Join a landing leg to a skid under a crop-spraying drone. The skid is a level 16 mm tube and its axis is the datum; the leg is a 20 mm tube square to the skid but leaning 17° sideways from upright, and it ends 11 mm from the datum. Both are drilled 4.5 mm square to skid and leg, the skid at the leg's axis and the leg 26 mm up. Hard ground lies 15 mm under the datum and must be touched only by the foam feet, which start 24 mm along the skid from the leg. A bad landing pushes 471 N up the joint. Mud, stones and chemicals are normal. Build 480 a year.

Two crossing bores and a modest quantity suit milling, from 50 x 25 mm 6061-T6 bar.

The skid passes right through a 16.1 mm bore in a sleeve 44 mm long, which ends 2 mm short of the foam. The leg drops 27 mm into a 20.1 mm blind bore in a 24 mm branch. It stands on a floor 11 mm above the datum, with about 3 mm of metal over the skid's bore, so landing load goes through by contact and the bolts only hold the joint together.

The middle is a block 25 mm wide and 26 mm long, with flats for the lower bolt. Because it leans, one bottom corner points at the ground: carried down square to 11.5 mm under the datum it would clear by 0.35 mm, and rounded to 7 mm by 2 mm, but only while the feet are unloaded. So the block ends 6 mm under the datum, which is all that the bolt's nut needs, and its corner clears by 6 mm. The lowest metal is then the sleeve, 4.5 mm clear, whose wall of about 2.5 mm holds the skid here as it does at the sleeve's ends.

The feet must be firm too. Each has 7 mm of foam under 129 mm of skid, and 471 N on about 129 x 16 mm is 0.23 MPa. Common closed-cell foam gives a quarter of its thickness at 0.1 MPa or less, so in a bad landing it gives half or more, which is at least 3.5 mm. The feet push up about 88 mm outboard of the leg, which bends the skid and lowers the tee by about 1 mm more, and nothing stays clear. The feet's designer is therefore asked for a firmer closed-cell foam in the same shape, like that of hard shoe soles, which takes at least 0.4 MPa to give a quarter. It gives about 2 mm, since a round foot is pressed hardest in the middle, and with the skid's 1 mm some 1.5 mm stays clear. Both tube bores have 0.5 mm lead-ins.

The model, in CadQuery:

```python
"""Skid tee. x runs along the skid's axis, and z up the leg, which leans 17 degrees from upright."""

import cadquery as cq

CLEAR = {3: 3.4, 4: 4.5, 5: 5.5, 6: 6.1}
LEAD_IN = 0.5
LEG_D = 20
LEG_FOOT_T = 11
LEG_BOLT_T = (26, 502)
SKID_D = 16
# The block ends above the sleeve's underside, so that the round sleeve is the lowest metal, 4.5 mm off the ground
TEE_L, TEE_BLOCK_L, TEE_W, TEE_UNDER, TEE_OVER, TEE_ROUND = 44, 26, 25, 6, 12, 1.5
TEE_SLEEVE_D, TEE_BRANCH_D, TEE_TOP = 21, 24, 38

# The tee's middle block
block = (
    cq.Workplane("XY", origin=(0, 0, -TEE_UNDER))
    .box(TEE_BLOCK_L, TEE_W, TEE_UNDER + TEE_OVER, centered=(True, True, False))
    .edges("|X and <Z")
    .fillet(TEE_ROUND)
)
sleeve = cq.Workplane("YZ").circle(TEE_SLEEVE_D / 2).extrude(TEE_L / 2, both=True)
branch = cq.Workplane("XY", origin=(0, 0, TEE_OVER)).circle(TEE_BRANCH_D / 2).extrude(TEE_TOP - TEE_OVER)

skid_seat = cq.Workplane("YZ").circle((SKID_D + 0.1) / 2).extrude(TEE_L / 2, both=True)
leg_seat = cq.Workplane("XY", origin=(0, 0, LEG_FOOT_T)).circle((LEG_D + 0.1) / 2).extrude(TEE_TOP - LEG_FOOT_T)
bolts = (
    cq.Workplane("XZ")
    .pushPoints([(0, 0), (0, LEG_BOLT_T[0])])
    .circle(CLEAR[4] / 2)
    .extrude(TEE_W, both=True)
)

tee = block.union(sleeve).union(branch).cut(skid_seat).cut(leg_seat)
# A lead-in at each mouth
tee = tee.faces("<X or >X").edges(cq.selectors.RadiusNthSelector(0)).chamfer(LEAD_IN)
tee = tee.faces(">Z").edges(cq.selectors.RadiusNthSelector(0)).chamfer(LEAD_IN)

result = tee.cut(bolts)
```
